Two brush rollers in a robot vacuum are driven from one end through a closed, greased gear case, where a pair of these wheels carries the drive across and makes the rollers turn against each other at 1190 rpm. Each turns on a fixed 2 mm steel pin between the case's floor and a plate 9.0 mm above it, and meshes at 19.8 mm centres with 33-tooth wheels of module 0.6, whose teeth lie 0.4 to 4.3 mm above the floor; one of the pair also takes the drive from a 12-tooth pinion at 13.68 mm. On that pinion's axis a wheel of 11.5 mm radius turns from 4.7 to 8.6 mm above the floor. A jammed roller puts 20 N on the teeth, and 600,000 are needed a year.

Centres of 19.8 mm at module 0.6 call for 33 teeth here too. The wheel is moulded in acetal, which runs well on a steel pin. At 20 N the tooth root sees about 20 / (3.9 × 0.6 × 0.4) = 21 MPa, a third of what acetal yields at.

The hub is 8.8 mm long, so the case's floor and plate keep the wheel in place with 0.2 mm of play, and the long bore keeps it from tilting. Above the teeth the hub is only 4 mm across: the large neighbouring wheel comes within 13.68 − 11.5 = 2.18 mm of the axis, and a radius of 2 mm just clears it.

The web is thinned by 0.9 mm from both sides, so that rim and web cool alike. The melt enters through a diaphragm in the bore, which fills the teeth evenly all round; drilling the bore to 2.15 mm removes it.

The model, in CadQuery:

```python
"""Roller idler. Its origin is on the hub's lower end, which runs 0.1 mm above the case's floor."""

import math
import cadquery as cq


def polar(r, angle):
    return r * math.cos(math.radians(angle)), r * math.sin(math.radians(angle))


def tip(gear):
    return gear[0] * (gear[1] / 2 + 1)


BACKLASH = 0.09
ROLLER_GEAR = (0.6, 33)
FACE = 3.9  # width of the teeth
GEAR_LONG = 8.8
GEAR_A = 0.3
GEAR_BORE = 2.15


def teeth(gear):
    """Outline of involute teeth of 20 degrees with one tooth on +x."""
    m, z = gear
    pitch, top = m * z / 2, tip(gear)
    root, base = top - 2.25 * m, pitch * math.cos(math.radians(20))

    def involute(r):
        a = math.acos(min(base / r, 1))
        return math.tan(a) - a

    def half(r):
        return math.degrees((m * math.pi / 2 - BACKLASH) / (2 * pitch) + involute(pitch) - involute(r))

    def at(r, k, side):
        return polar(r, k * 360 / z + side * half(r))

    middle = (base + top) / 2
    outline = cq.Workplane("XY").moveTo(*at(root, 0, -1))
    for k in range(z):
        if k > 0:
            outline = outline.lineTo(*at(root, k, -1))
        outline = (
            outline.lineTo(*at(base, k, -1))
            .threePointArc(at(middle, k, -1), at(top, k, -1))
            .lineTo(*at(top, k, 1))
            .threePointArc(at(middle, k, 1), at(base, k, 1))
            .lineTo(*at(root, k, 1))
        )
    return outline.close()


def ring_pocket(inner, outer, mouth, floor, lean):
    """A ring-shaped pocket that narrows from its mouth to its floor."""
    inset = abs(floor - mouth) * math.tan(math.radians(lean))
    return (
        cq.Workplane("XZ")
        .polyline([(inner, mouth), (outer, mouth), (outer - inset, floor), (inner + inset, floor)])
        .close()
        .revolve(360, (0, 0), (0, 1))
    )


def gear_ring(gear, z0, hub_r):
    """A ring of teeth on a thinner web."""
    rim = tip(gear) - 2.25 * gear[0] - 1.5
    return (
        teeth(gear)
        .extrude(FACE)
        .translate((0, 0, z0))
        .cut(ring_pocket(hub_r, rim, z0, z0 + 0.9, 3))
        .cut(ring_pocket(hub_r, rim, z0 + FACE, z0 + FACE - 0.9, 3))
    )


gear = (
    gear_ring(ROLLER_GEAR, GEAR_A, 4)
    .union(cq.Workplane("XY").circle(2).extrude(GEAR_LONG))
    .cut(cq.Workplane("XY").circle(GEAR_BORE / 2).extrude(GEAR_LONG))
)

result = gear
```
